- Covers the encoder at the rear of a servo motor and carries its cable socket.
- Datum: housing's rear face and shaft axis; sizes run rearward.
- Housing: 60 square, corners relieved to 19.5 from the centre planes, kept free for a key; M3 threads at (±26.5, ±16).
- Gasket of 1.5 sheet between them, to be squeezed to 1.15.
- Inside: screw heads at (±14.7, ±25.2) up to 4.2; circuit board 49 across up to 15.2; plug and leads up to 25.
- Socket on a flat top, 30 above the axis, centre at 15.15: tail 13 across, O-ring 13 x 1, plate 2.2 thick; four 2.9 x 8 tapping screws, ±8.2 along and ±16.2 across.
- May reach 42 behind the housing.
- IP65, about 100 °C; 20,000 a year.

A closed box with a sealed socket pad suits moulding, and flame-retardant PBT with 30 % glass stands 100 °C. The mould parts at the open mouth, and a slide forms the holes in the top.

Walls are 2 mm and lean by 0.55 degrees. The cap is 26 mm long behind its joint face and leaves 25.15 mm inside, just enough for the leads. Stops 5 mm across stand 1.15 mm proud round the screws, so tightening them cannot crush the gasket.

The screws clamp a 6 mm flange. Behind it the side walls step inward to make room for the heads.

The tapping screws need more depth than the wall has, so two rails thicken the top to 7.6 mm. Their 6.4 mm holes stay blind. The rails begin 3.2 mm behind the joint face, just behind the screw heads inside, and a pocket between each pair of holes keeps them from becoming heavy lumps. A rebate 0.8 mm deep squeezes the O-ring by a fifth.

The model, in CadQuery:

```python
"""Encoder cap.

z = 0 is its joint face, 1.15 behind the housing's rear face; Z points rearward and Y up.
LENGTH and the sizes that end in _AT run from the motor's mounting face, at its front.
"""

import cadquery as cq

SIDE = 60
HALF = SIDE / 2
RELIEF, RELIEF_R = 19.5, 5  # the long corner reliefs, from the centre planes
EDGE_R = 1.2
LENGTH = 145
DRAFT = 0.55
TIE_SPOTS = [(a * 26.5, b * 16) for a in (1, -1) for b in (1, -1)]  # the cap's screws
M3_CLEAR = 3.4
CAP_AT = 119
GASKET_GAP = 1.15
ENCODER_SOCKET_AT = 133
PLATE_SPOTS = [(a * 8.2, b * 16.2) for a in (1, -1) for b in (1, -1)]
CAP_L, CAP_FLANGE_T, CAP_END_R = LENGTH - CAP_AT, 6, 0.8
CAP_WALL, CAP_STOP_D = 2, 5
CAP_CORNER_R, CAP_FLOOR_R = 1.5, CAP_WALL / 2  # inside: between the side walls, and round the end wall
RECESS_SIDE, RECESS_HIGH, RECESS_R = 23.2, 12.5, 3.6
RAIL_SIDE, RAIL_HIGH, RAIL_FROM = 13.2, 22.4, 3.2  # carry the socket's screws
TAPPING_PILOT, TAPPING_DEEP = 2.4, 6.4
TAIL_HOLE, TAIL_REBATE_D, TAIL_REBATE_DEEP = 13.2, 15.6, 0.8


def corner_cuts(side, high, radius):
    """What is cut from the four corners of the square frame, from (side, high) outward."""
    corner = cq.Sketch().rect(HALF, HALF).vertices().fillet(radius).reset()
    return cq.Sketch().rarray(2 * side + HALF, 2 * high + HALF, 2, 2).face(corner).reset()


def frame_outline(inset=0.0, recessed=False, edge=EDGE_R, pad=0.0):
    """The section of the body: a square with relieved corners and, behind the cap's flange, screw recesses. pad: the top lobe is so much higher."""
    outline = (
        cq.Sketch()
        .push([(0, pad / 2)])
        .rect(SIDE - 2 * inset, SIDE - 2 * inset + pad)
        .reset()
        .face(corner_cuts(RELIEF - inset, RELIEF - inset, RELIEF_R + inset), mode="s")
    )
    if recessed:
        outline = outline.face(corner_cuts(RECESS_SIDE - inset, RECESS_HIGH - inset, RECESS_R + inset), mode="s")
    if edge:
        outline = (
            outline.reset()
            .vertices()
            .filter(lambda v: max(abs(v.X), abs(v.Y)) > HALF - inset - 0.01)
            .fillet(edge)
        )
    if edge and recessed:
        outline = (
            outline.reset()
            .vertices()
            .filter(lambda v: abs(abs(v.X) - RECESS_SIDE + inset) < 0.01 and abs(v.Y) > RELIEF - inset)
            .fillet(edge)
        )
    return outline.reset()


def tapering(outline, height):
    """A prism on an outline at z = 0 whose walls lean inward by the draft."""
    return cq.Workplane("XY").placeSketch(outline).extrude(height, taper=DRAFT)


def roof(z):
    """The plane of the cap's flat top, facing into the cap, with its origin at z and its x along the shaft."""
    return cq.Plane(origin=(0, HALF, z), xDir=(0, 0, 1), normal=(0, -1, 0))


def is_rail_corner(edge):
    """Whether an edge of the hollow is one where a rail's side meets the cap's wall."""
    c = edge.Center()
    if not 10 < c.z < 17:
        return False
    at_side = 17 < abs(c.x) < 18.5 and abs(c.y - RAIL_HIGH) < 0.5
    at_top = abs(abs(c.x) - RAIL_SIDE) < 0.5 and c.y > HALF - CAP_WALL - 0.5
    return at_side or at_top


def cap_room():
    """The hollow of the encoder cap, without the rails under the socket's screws."""
    wire = frame_outline(CAP_WALL, True, edge=0).wires().val()
    wire = wire.offset2D(-CAP_CORNER_R)[0].offset2D(CAP_CORNER_R)[0]
    rail_outlines = (
        cq.Sketch()
        .push([(RAIL_SIDE + 6, RAIL_HIGH + 6), (-RAIL_SIDE - 6, RAIL_HIGH + 6)])
        .rect(12, 12)
        .reset()
        .vertices()
        .fillet(2)
        .reset()
    )
    rails = (
        cq.Workplane("XY", origin=(0, 0, RAIL_FROM))
        .placeSketch(rail_outlines)
        .extrude(CAP_L, taper=-DRAFT)
    )
    room = tapering(cq.Sketch().face(wire), CAP_L - CAP_WALL).cut(rails)
    room = room.edges().filter(is_rail_corner).fillet(CAP_CORNER_R)
    return room.faces(">Z").edges().fillet(CAP_FLOOR_R)


def cap_pad_cores():
    """What is cored from the cap's pad: the socket's hole with its O-ring rebate, screw holes and two pockets."""
    pad = roof(ENCODER_SOCKET_AT - CAP_AT)
    tail_hole = cq.Solid.makeCone(TAIL_HOLE / 2 + 0.05, TAIL_HOLE / 2, CAP_WALL + 1)
    pilot = cq.Solid.makeCone(TAPPING_PILOT / 2 + 0.04, TAPPING_PILOT / 2 - 0.04, TAPPING_DEEP)
    pockets = (
        cq.Workplane(pad)
        .pushPoints([(0, PLATE_SPOTS[0][1]), (0, -PLATE_SPOTS[0][1])])
        .slot2D(10, 2.6)
        .extrude(HALF - RAIL_HIGH - CAP_WALL, taper=1)
    )
    return (
        cq.Workplane(pad)
        .circle(TAIL_REBATE_D / 2)
        .extrude(TAIL_REBATE_DEEP)
        .union(cq.Workplane(obj=tail_hole.moved(pad.location)))
        .union(cq.Workplane(pad).pushPoints(PLATE_SPOTS).eachpoint(lambda loc: pilot.moved(loc), True))
        .union(pockets)
    )


above_roof = cq.Workplane("XY").box(2 * SIDE, 10, 2 * SIDE).translate((0, HALF + 5, 0))
stops = (
    cq.Workplane("XY", origin=(0, 0, -GASKET_GAP))
    .pushPoints(TIE_SPOTS)
    .circle(CAP_STOP_D / 2)
    .extrude(GASKET_GAP)
)
screw_hole = cq.Solid.makeCone(M3_CLEAR / 2 + 0.07, M3_CLEAR / 2, CAP_FLANGE_T + GASKET_GAP)
screw_holes = (
    cq.Workplane("XY", origin=(0, 0, -GASKET_GAP))
    .pushPoints(TIE_SPOTS)
    .eachpoint(lambda loc: screw_hole.moved(loc), True)
)

cap = (
    tapering(frame_outline(0, True, pad=3), CAP_L)
    .faces(">Z")
    .edges()
    .fillet(CAP_END_R)
    .union(tapering(frame_outline(pad=3), CAP_FLANGE_T))  # the flange, with ears under the screw heads
    .cut(above_roof)  # the flat pad under the socket
    .cut(cap_room())
    .cut(cap_pad_cores())
    .union(stops)  # the stops, which also locate the gasket
    .cut(screw_holes)
)

result = cap
```
